Hot exhaust enters a vacuum trap through this side port, which is welded to the trap's round shell.

- Outer end: KF40 to ISO 2861, flange 55 mm, rim 3 mm, back at 15°, recess 41.2 × 2.5 mm. Its face is 120 mm from the shell's axis.
- Inner end: shell 165 mm outside, with a 38 mm hole square to its axis. The port is welded from outside.
- The trap's main flange, 216 mm across, lies 45 mm below the port's axis. A KF clamp must go on above it.
- Nothing may stand into the shell, because a stack of plates slides past.
- Vacuum, gas at 150 °C with ammonia and hydrogen chloride.
- 200 a year.

The stub is turned from 304 in one piece, flange and neck together, so no weld lies near the seal face. Neck and bore are 42.7 and 38 mm, a 2.35 mm wall that matches the hole in the shell.

Its inner end is cut to the shell's 82.5 mm radius with a ball mill. It therefore sits on the outside and leaves the shell's bore clear. The turned blank is 42 mm long: at the sides of the foot the curve falls back to 41 mm from the face, so the cut cleans up all round.

Over the blank's last 7 mm the neck flares to 47.5 mm. What the cut leaves of this extra metal melts into the weld bead.

Between the 15° back and the flare about 30 mm of plain neck is left, room for the clamp's jaws.

CAD program (build123d, mm):

```python
"""KF40 inlet stub. Its foot is saddled to the outside of the shell and melts into the bead; nothing stands into the bore.

Drawn with the port's axis upright: the seal face is at z = 0, and the shell's axis runs along Y at z = -120.
"""

from math import radians, tan
from build123d import *

SHELL_D = 165
KF_D, KF_RIM, KF_BACK, KF_RECESS_D, KF_RECESS = 55, 3, 15, 41.2, 2.5
STUB_D, STUB_BORE, STUB_L = 42.7, 38, 37.5
KF_ROOT = KF_RIM + (KF_D - STUB_D) / 2 * tan(radians(KF_BACK))
INLET_REACH, INLET_L, INLET_FOOT_D, INLET_FOOT = 120, 42, 47.5, 7
UP = (Align.CENTER, Align.CENTER, Align.MIN)


def make_kf_stub(length=STUB_L):
    with BuildPart() as stub:
        with BuildSketch(Plane.XZ):
            Polygon((0, 0), (0, -length), (STUB_D / 2, -length), (STUB_D / 2, -KF_ROOT), (KF_D / 2, -KF_RIM), (KF_D / 2, 0), align=None)
        revolve(axis=Axis.Z)
        CounterBoreHole(STUB_BORE / 2, KF_RECESS_D / 2, KF_RECESS)
    return stub.part


with BuildPart() as stub:
    with Locations((0, 0, -INLET_L)):
        Cone(INLET_FOOT_D / 2, STUB_D / 2, INLET_FOOT, align=UP)
        Hole(STUB_BORE / 2)
    add(make_kf_stub(INLET_L - INLET_FOOT))
    with BuildSketch(Plane.XZ), Locations((0, -INLET_REACH)):
        Circle(SHELL_D / 2)
    extrude(amount=KF_D, both=True, mode=Mode.SUBTRACT)

result = stub.part
```
